This piston works in the oil damper of a prosthetic knee. Heights are from the shoulder of its rod, downward, with the knee straight.

- Rod: 8 mm, with an M6 x 1 stud 11 mm long below the shoulder, locked by a thin M6 nut.
- Cylinder: 24 mm bore, anodised aluminium. From 3.9 mm down, upward, it widens to 24.5 mm, where seals must not go.
- A 4 mm oil port enters that wider part at 0.8 mm down and must stay open. The gland is 1.8 mm above the shoulder.
- Stroke: 35 mm down. The cylinder's floor is then 15 mm below the shoulder.
- A return spring, 16 mm outside with 1.1 mm wire, pushes from below. Its lower seat ends up 22.5 mm below the shoulder, and it must keep at least 18 mm of length.
- Seals: a 24 x 22 x 2 mm glide ring over a 19 x 1.5 O-ring, and a guide band 24 x 21 x 2.5 mm.
- 160 bar from below; millions of strokes.
- 1,000 a year.

Height is scarce: the piston has 15 mm between shoulder and floor at the end of the stroke. I make it 13 mm long and nest nut and spring inside it.

Phosphor bronze runs safely against the bore if a ring wears. Lands, grooves and thread are turned in one chucking, so the seals run true to the rod.

A 16.5 mm pocket opens from below. The nut seats on a hub 7 mm down, and the spring reaches past it into a groove 2 mm wide and 3 mm deep. Its seat is therefore 4 mm below the shoulder, which keeps 18.5 mm of spring at full stroke.

The glide ring's groove starts 5.6 mm down, clear of the wider bore. Above the 23.8 mm lands the piston steps in to 20 mm, so oil can reach the port. The thinnest wall, behind the glide ring, is 1.5 mm.

The model, in build123d:

```python
"""Piston. z runs upward, and the rod's shoulder, from which the brief measures downward, lies at z = 107.5 (ROD_FROM)."""

import math
from build123d import *

ROD_FROM = 107.5
PISTON_END = 94.5
NUT_SEAT = 100.5
SPRING_POCKET = 16.5
SPRING_SEAT, SPRING_GROOVE_W = 103.5, 2  # the spring seats in a groove round the nut, so its coils keep the gap of EN 13906 at full bend
PISTON_OUTSIDE = [(11.6, PISTON_END), (11.9, PISTON_END + 0.5), (11.9, 103.5), (10, 103.5), (10, ROD_FROM - 0.4), (9.6, ROD_FROM)]
PISTON_INSIDE = [(SPRING_POCKET / 2, PISTON_END), (SPRING_POCKET / 2, SPRING_SEAT),
                 *[(SPRING_POCKET / 2 - SPRING_GROOVE_W, z) for z in (SPRING_SEAT, NUT_SEAT)], (3, NUT_SEAT), (3, ROD_FROM)]
PISTON_GROOVE = (99.7, 2.2, 19.5)
BAND_GROOVE = (95.7, 2.7, 21)


def ring(points, plane=Plane.XY):
    """The closed wire through corners (u, v) or (u, v, radius)."""
    spots, runs = [Vector(p[0], p[1]) for p in points], []
    for k, (p, here) in enumerate(zip(points, spots)):
        if len(p) < 3:
            runs.append([here])
            continue
        a, b = (spots[k - 1] - here).normalized(), (spots[(k + 1) % len(spots)] - here).normalized()
        half = math.acos(a.dot(b)) / 2
        runs.append([here + a * (p[2] / math.tan(half)), here + (a + b).normalized() * (p[2] / math.sin(half) - p[2]), here + b * (p[2] / math.tan(half))])
    edges = []
    for run, after in zip(runs, runs[1:] + runs[:1]):
        if len(run) == 3:
            edges.append(Edge.make_three_point_arc(*run))
        if (after[0] - run[-1]).length > 1e-6:
            edges.append(Edge.make_line(run[-1], after[0]))
    return plane * Wire(edges)


def outline(points, plane=Plane.XY):
    return Face(ring(points, plane))


def lathe_section(outside, inside=None):
    """Half the section of a turned piece; both profiles run upward."""
    inside = inside or [(0, outside[0][1]), (0, outside[-1][1])]
    return outline(list(dict.fromkeys([*outside, *inside[::-1]])), Plane.XZ)


def groove_section(z, width, root):
    return outline([(root / 2, z), (root / 2 + 6, z), (root / 2 + 6, z + width), (root / 2, z + width)], Plane.XZ)


def drill(holes):
    """Cuts holes, with their drill points, threads and countersinks, from the part that is being built."""
    for h in holes:
        r, mouth = h["d"] / 2, h.get("tap", h["d"]) / 2
        sink = h.get("countersink", 0) / 2
        wall = [(sink, -0.5), (sink, 0), (mouth, sink - mouth)] if sink else [(mouth, 0)]
        if "tap" in h:
            wall += [(mouth, h["tap_depth"]), (r, h["tap_depth"])]
        wall += [(r, h["depth"]), (0, h["depth"] + r / math.tan(math.radians(59)))]
        add(Plane(h["at"], z_dir=h["along"]) * Solid.revolve(lathe_section(wall), 360, Axis.Z), mode=Mode.SUBTRACT)


outside = PISTON_OUTSIDE
inside = PISTON_INSIDE
grooves = [PISTON_GROOVE, BAND_GROOVE]
holes = ()

with BuildPart() as piece:
    revolve(lathe_section(outside, inside), Axis.Z)
    for groove in grooves:
        revolve(groove_section(*groove), Axis.Z, mode=Mode.SUBTRACT)
    drill(holes)

result = piece.part
```
